A robot's pedestal is a welded steel box between a floor plate and a top plate. This part forms two adjoining sides, through which fitters retighten the floor anchors after the robot is mounted. The other two sides are closed. We need 3,000 a year.

- The plates are 188 mm apart. The box is 430 mm square outside.
- Measured from the middle of the side, the part runs from the box's corner at −215 mm to the next wall's inner face at +205.5 mm.
- Two M20 anchors stand behind it, 75 mm either side of the middle and 43 mm in from the box's outer face. Two more stand in line with them at the closed wall opposite, 387 mm in. A hand with a spanner must reach all four.
- Worst load: 24 kN up or down in the wall's plane, when the arm brakes hard.
- Indoors, with dust and chips.

The wall must carry 24 kN and still let a hand and spanner through. I cut it from 9.53 mm S235 plate, which welds readily to the rest of the box. It is 420.5 × 188 mm, so one end butts on the next wall.

The opening is 240 × 120 mm. It reaches 45 mm past each anchor's centre. A nut on its washer is only about 21 mm high, below the opening's 34 mm sill, so a flat spanner can't swing out through it. A long 30 mm socket puts the ratchet's handle above the sill, where it has room to swing. A forearm fits through to the far pair. The opening sits at mid-height, with 34 mm of plate above and below for the welds. The 40 mm corner radii avoid sharp notches.

Beside the opening, 95 + 85.5 mm of width remains. The average stress there is 24,000 / (180.5 × 9.53) = 14 MPa, far below yield. The laser cuts outline and opening in one go, and nothing needs machining. But the laser leaves the opening's edges sharp where fitters' arms pass. They are therefore ground to a radius of 1 mm on both faces before the wall is welded in.

The part in build123d (millimetres):

```python
"""Access wall."""

import math
from build123d import *

BOX_SIDE, BOX_H, BOX_T = 430, 188, 9.53


def both(v):
    return -v, v


def outline(points, plane=Plane.XY, radius=0):
    """A sketch of one polygon, with rounded corners."""
    turning = sum(a[0] * b[1] - a[1] * b[0] for a, b in zip(points, [*points[1:], points[0]]))
    with BuildSketch(plane) as shape:
        Polygon(*(points if turning > 0 else points[::-1]), align=None)
        if radius:
            fillet(shape.vertices(), radius)
    return shape.sketch


def oblong(x0, x1, y0, y1, plane=Plane.XY, radius=0):
    return outline([(x0, y0), (x1, y0), (x1, y1), (x0, y1)], plane, radius)


def spun(profile, plane=Plane.XY):
    """A solid of (radius, z) points about the plane's normal."""
    with BuildPart() as solid:
        revolve(outline(profile, Plane.XZ), Axis.Z)
    return plane.location * solid.part


def drill(*patterns):
    for holes in patterns:
        mouth = [(holes.sunk[0] / 2, 0), (holes.sunk[0] / 2, -holes.sunk[1]), (holes.d / 2, -holes.sunk[1])] if holes.sunk else [(holes.d / 2, 0)]
        point = holes.pilot / 2 * math.tan(math.radians(31 if holes.jig else 20))
        foot = [(holes.pilot / 2, -holes.depth), (holes.pilot / 2, -holes.drilled), (0, -holes.drilled - point)] if holes.blind else [(0, -holes.depth)]
        hole = spun([(0, 0), *mouth, (holes.d / 2, -holes.depth), *dict.fromkeys(foot)])
        with Locations(*(holes.face.location * Pos(spot) for spot in holes.spots)):
            add(hole, mode=Mode.SUBTRACT)


def flat_piece(sketch, thickness, *patterns):
    with BuildPart() as piece:
        extrude(sketch, thickness)
        drill(*patterns)
    return piece.part


HAND_HOLE = (240, 120)  # width and height of the opening
HAND_EDGE = 1  # radius ground on the opening's edges, for the fitters' arms


def pedestal_wall_outline():
    return oblong(-BOX_SIDE / 2, BOX_SIDE / 2 - BOX_T, 0, BOX_H)


def access_wall_outline():
    return pedestal_wall_outline() - Pos(0, BOX_H / 2) * oblong(*both(HAND_HOLE[0] / 2), *both(HAND_HOLE[1] / 2), radius=40)


def make_access_wall():
    with BuildPart() as wall:
        add(flat_piece(access_wall_outline(), BOX_T))
        fillet([edge for face in wall.faces().filter_by(Axis.Z) for rim in face.inner_wires() for edge in rim.edges()], HAND_EDGE)
    return wall.part


result = make_access_wall()
```
